Design the slider that locks four lids at once. One set is built.

Datum: the lids' hinge axis at the first lid's middle; the others follow at 21 mm pitch. The slider runs along the axis in a tunnel from 2.2 mm in front of it to 11.3 mm behind, and from 8.4 mm below to 0.2 mm above. A fixed round of 3.7 mm radius about the axis stands in that space.

Each lid has a tail behind the axis, 1.5 to 8 mm along from its middle, reaching 6.6 mm. Shut, its underside passes 2 mm below the axis and rises 10° to the rear; the near edge has a 1 mm chamfer. Open, the tail is turned down by 94°.

A 1.5 mm wire enters from above, 9 mm behind the axis and 7.8 mm along when locked, and ends 5.65 mm below the axis. It moves the slider 14.7 mm toward the far end to lock. The slider must shut any open lid on its way, and bear 80 N down from a pried tail.

The stroke has two jobs: shut a lid, then block it. So each lid gets a tooth 14.6 mm long that uses the whole 14.7 mm. Its leading 11.7 mm is a helical ramp that twists by 100°, more than the 94° of an open tail, and tips the lid shut. The last 2.9 mm is flat and ends under the tail with 0.2 mm to spare. A pried tail then presses straight down, with nothing that could drive the bar back.

Helices like these are easiest to sinter. PA12 slides well on a printed tunnel, and I tumble it smooth.

The bar is 12.9 x 8.3 x 77.6 mm and rests on the tunnel's floor, which takes the 80 N. A hollow of 4 mm radius clears the fixed round, and bores of 7.1 mm radius let the tails swing. The wire's hole is 1.7 mm and blind, so the wire stands on its bottom.

CAD program (build123d, mm):

```python
"""Lock bar. Its origin is on the axis of the lids' hinge rod, at the bar's near end: 2.1 mm along from the first lid's middle when locked. x runs to the rear, y to the far end, z up."""

from math import asin, cos, degrees, radians, sin
from build123d import *

PLAY = 0.3
SERVO_W = 12
SHAFT_X = -47
SHAFT_Y = 87.5
SERVO_ROOM = 0.5
ROD_X = -50
ROD_Z = 347
KNUCKLE_R = 2
KNUCKLE_W = 16
PILL_TOP = ROD_Z + KNUCKLE_R + PLAY
CELLS = 4
CELL_PITCH = 21
PILL_END = 2
PILL_Y = SHAFT_Y + SERVO_W / 2 + SERVO_ROOM
CELL_Y = [PILL_Y + PILL_END + (k + 0.5) * CELL_PITCH for k in range(CELLS)]
TAIL_R, TAIL_W, TAIL_RISE, TAIL_GAP = 6.6, 6.5, 10, 0.2
TAIL_LEAD = 1  # a lead-in under the tail's near side lets the ramp pick up a lid that lies wide open
TAIL_Y = KNUCKLE_W / 2 - TAIL_W  # its near side, from the lid's middle
BAR_FRONT, BAR_BACK, BAR_LOW, BAR_HIGH, BAR_HOLLOW, BAR_BORE = -1.9, 11, -8.4, -0.1, 4, 7.1  # about the hinge rod
LAND, LAND_LEAD, RAMPS = 2.9, 0.4, ((1.7, 8), (10, 92))  # a tooth's flat; then length and twist of the helical ramps that tip an open lid shut
TOOTH_L = LAND + sum(length for length, _ in RAMPS)
BAR_Y, BAR_L = CELL_Y[0] + TAIL_Y + TAIL_LEAD - LAND_LEAD, (CELLS - 1) * CELL_PITCH + TOOTH_L
CRANK_R = 9.5
PUSH_D = 1.5
PUSH_HOLE = 1.7
PUSH_L = 18
PUSH_DOWN = 9
PUSH_Z, WRIST_X = PILL_TOP + PLAY + PUSH_D / 2, ROD_X + 9
PAST_CENTRE = 3
CRANK_AT = degrees(asin((WRIST_X - SHAFT_X) / (CRANK_R + PUSH_L))) - PAST_CENTRE  # of the crank that moves the wire; angles run from the row of lids toward the rear
PIN_X, PIN_Y = SHAFT_X + CRANK_R * sin(radians(CRANK_AT)), SHAFT_Y + CRANK_R * cos(radians(CRANK_AT))
PUSH_AT = degrees(asin((WRIST_X - PIN_X) / PUSH_L))
WRIST_Y = PIN_Y + PUSH_L * cos(radians(PUSH_AT))


def across(y):
    """A sketch plane for x and z, at that y; it extrudes toward the bar's near end."""
    return Plane.XZ.offset(-y)


def bar_section(plane, room=0.0):
    """The lock bar, or its tunnel, about the hinge rod; the bar lies on the tunnel's floor."""
    with BuildSketch(plane) as section:
        with Locations((BAR_FRONT - room, BAR_LOW)):
            Rectangle(BAR_BACK - BAR_FRONT + 2 * room, BAR_HIGH - BAR_LOW + room, align=Align.MIN)
        Circle(BAR_HOLLOW - room, mode=Mode.SUBTRACT)
    return section.sketch


def tail_room():
    """What one lid takes out of the bar: the tail's circle, less a tooth that follows the tail's underside along a helix."""
    with BuildPart() as room:
        with BuildSketch(across(0)):
            Circle(BAR_BORE)
        extrude(amount=-CELL_PITCH)
        y, turned = 0, 0
        for length, twist in ((LAND, 0), *RAMPS):
            with BuildSketch(across(y), mode=Mode.PRIVATE) as under:
                with Locations(Rot(0, 0, TAIL_RISE - turned) * Pos(0, -KNUCKLE_R - TAIL_GAP)):
                    Rectangle(3 * BAR_BORE, BAR_BORE, align=(Align.CENTER, Align.MAX))
            if twist:
                add(Solid.extrude_linear_with_rotation(under.sketch.face(), (0, y, 0), (0, length, 0), twist), mode=Mode.SUBTRACT)
            else:
                extrude(under.sketch, length, dir=(0, 1, 0), mode=Mode.SUBTRACT)
            y, turned = y + length, turned + twist
    return room.part


with BuildPart() as bar:
    extrude(bar_section(across(0)), -BAR_L)
    chamfer(bar.faces().sort_by(Axis.Y)[-1].edges().filter_by(GeomType.LINE).filter_by(lambda e: e.length > TAIL_R), 2 * PLAY)
    with Locations(*[(0, k * CELL_PITCH, 0) for k in range(CELLS)]):
        add(tail_room(), mode=Mode.SUBTRACT)
    with Locations((WRIST_X - ROD_X, WRIST_Y - BAR_Y, BAR_HIGH)):
        Hole(PUSH_HOLE / 2, ROD_Z + BAR_HIGH - PUSH_Z + PUSH_DOWN)

result = bar.part
```
